Design the toothed rim of a self-locking worm drive that moves a boom joint at 2 degrees a second, rated for 600 N m with peaks of 780, both ways. It meshes with a hardened single-start steel worm of module 3 and 36 mm pitch diameter, 72.2 mm from the wheel's axis, at a ratio of 36:1. Measured from the wheel's mid-plane, it sits on a steel hub with a 63.94 mm seat, from -16 to +16 mm, and against a 96 mm flange, 5 mm thick, that begins at +16 mm. The grease-filled housing leaves a space 128 mm across and 44 mm wide. It should last 830 hours of motion. The shop's hobber cuts straight-faced wheels only, and 300 are needed a year.

Slow sliding under high load against hardened steel calls for phosphor bronze. Only the rim needs it, so it is turned from bronze tube: 118 mm outside, 64 mm bore, 32 mm wide.

At 780 N m the teeth pass 780 / 0.0542 = 14.4 kN. A straight face would touch the worm near a point, so the rim is throated and bears along lines. The hobber can't follow that throat. The 36 gaps are ball-milled to the form that the worm rolls out, with a round root.

Three M5 screws hold the rim to the flange. Six 8 mm dowels on an 82 mm circle carry the torque: 780 / 0.041 / 6 = 3.2 kN each, or 26 N/mm² on the bronze over 15 mm. Their holes are reamed through the flange into the rim in one pass, so that all six bear, and rim and hub stay a pair. About 5 mm of bronze is left between these holes and the tooth roots.

The part in build123d (millimetres):

```python
"""Worm wheel. A tin bronze rim, throated so that the worm bears along lines. By DIN 3996 the flanks take 490 N/mm2 at full reach and 550 at the rated
torque, and bear 670 for 1500 hours of motion; the roots take 53 and 69 in shear, 90 at the drive's peak, and bear 92."""

from math import acos, asin, atan, cos, degrees, hypot, pi, radians, sin, sqrt, tan
from build123d import *

MODULE, TEETH, WORM_PD, BACKLASH = 3, 36, 36, 0.2
HELIX = round(degrees(asin(MODULE / WORM_PD)), 2)
WHEEL_PD = MODULE * TEETH / cos(radians(HELIX))
WORM_LEAD, WORM_Z = round(pi * WHEEL_PD / TEETH, 2), -round((WHEEL_PD + WORM_PD) / 2, 1)
WORM_CLEAR = WORM_PD / 2 + 1.25 * MODULE
WHEEL_FACE = 32
WHEEL_RIM = 118
RIM_BORE = 64
RIM_FLANGE_T = 5
RIM_CIRCLE = 82
RIM_DOWEL_D = 8
RIM_DOWEL_L = 20
PITCH = {2: 0.4, 2.5: 0.45, 3: 0.5, 4: 0.7, 5: 0.8, 6: 1, 8: 1.25, 10: 1.5}
NZ = (0, 0, -1)
CUT = Mode.SUBTRACT


def outline(points):
    """A face through corners (u, v), rounded where a third number gives a radius."""
    corners, stops, edges = [Vector(p[0], p[1]) for p in points], [], []
    for k, p in enumerate(points):
        here = corners[k]
        if len(p) < 3 or not p[2]:
            stops.append((here, here))
            continue
        back, on = (corners[k - 1] - here).normalized(), (corners[(k + 1) % len(points)] - here).normalized()
        half = acos(back.dot(on)) / 2
        stops.append((here + back * (p[2] / tan(half)), here + on * (p[2] / tan(half))))
        edges.append(Edge.make_three_point_arc(stops[-1][0], here + (back + on).normalized() * (p[2] / sin(half) - p[2]), stops[-1][1]))
    edges += [Edge.make_line(a[1], b[0]) for a, b in zip(stops, stops[1:] + stops[:1]) if (a[1] - b[0]).length > 1e-6]
    return Face(Wire.combine(edges)[0])


def turned(profile, at=Plane.XY, mode=Mode.ADD):
    """Revolves a half section (radius, z) about the z of a plane."""
    revolve(at.location * (Plane.XZ * outline(profile)), Axis(at.origin, at.z_dir), mode=mode)


def rod(points, way, d, length, mode=Mode.ADD):
    with Locations(*[Plane(p, z_dir=way) for p in points]):
        Cylinder(d / 2, length, align=(Align.CENTER, Align.CENTER, Align.MIN), mode=mode)


def drill(points, way, d, depth):
    rod(points, way, d, depth, CUT)


def tap(points, way, m, depth):
    """A blind thread, with its core hole drilled on beyond it."""
    drill(points, way, m, depth)
    drill(points, way, round(m - PITCH[m] + 0.001, 1), round(depth + 2.5 * PITCH[m] + 0.49))


def circle(d, count, start=0):
    return [(d / 2 * cos(radians(start + 360 * k / count)), d / 2 * sin(radians(start + 360 * k / count))) for k in range(count)]


def on_z(z, points):
    return [(x, y, z) for x, y in points]


RIM_DOWELS, RIM_SCREWS = circle(RIM_CIRCLE, 6), circle(RIM_CIRCLE, 3, 30)


def wheel_blank():
    with BuildPart() as part:
        half, bore = WHEEL_FACE / 2, RIM_BORE / 2
        turned([(bore + 0.5, -half), (WHEEL_RIM / 2, -half), (WHEEL_RIM / 2, half), (bore + 1, half), (bore, half - 1), (bore, 0.5 - half)])
        Torus(-WORM_Z, WORM_PD / 2 - MODULE, mode=CUT)  # the throat
        drill(on_z(half, RIM_DOWELS), NZ, RIM_DOWEL_D - 0.02, RIM_DOWEL_L - RIM_FLANGE_T + 2)
        tap(on_z(half, RIM_SCREWS), NZ, 5, 13)
    return part.part


def tooth_gap(z):
    """What the worm, with its backlash and tip clearance, rolls out of the wheel at z from the middle of its face; the root is round."""
    slope, rise, deepest = tan(radians(20)), WORM_LEAD / 2 / pi, sqrt(WORM_CLEAR**2 - z**2)
    depths, flanks = [deepest + (-WORM_Z - WHEEL_RIM / 2 - deepest) * k / 4 for k in range(5)], []
    for side in (-1, 1):
        on_worm = lambda h: rise * atan(z / h) + side * (WORM_LEAD / 4 + BACKLASH / 2 - (hypot(h, z) - WORM_PD / 2) * slope)
        touch = lambda h: (h - WORM_PD / 2) / (rise * z / (h**2 + z**2) + side * slope * h / hypot(h, z))
        flanks.append([Vector(-WORM_Z - h, touch(h), z).rotate(Axis.Z, degrees(2 * (on_worm(h) - touch(h)) / WHEEL_PD)) for h in depths])
    root = Vector(-WORM_Z - deepest - 0.1, 0, z).rotate(Axis.Z, degrees(2 * rise * atan(z / deepest) / WHEEL_PD))
    sides, (left, right) = [Edge.make_spline(flank, parameters=list(range(5))) for flank in flanks], flanks
    return Wire([*sides, Edge.make_three_point_arc(left[0], root, right[0]), Edge.make_line(left[-1], right[-1])])


blank, gap = wheel_blank(), Solid.make_loft([tooth_gap((WHEEL_FACE + 0.4) * k / 8) for k in range(-4, 5)])
with BuildPart() as part:
    add(blank)
    with PolarLocations(0, TEETH, 180 / TEETH):
        add(gap, mode=CUT)

result = part.part
```
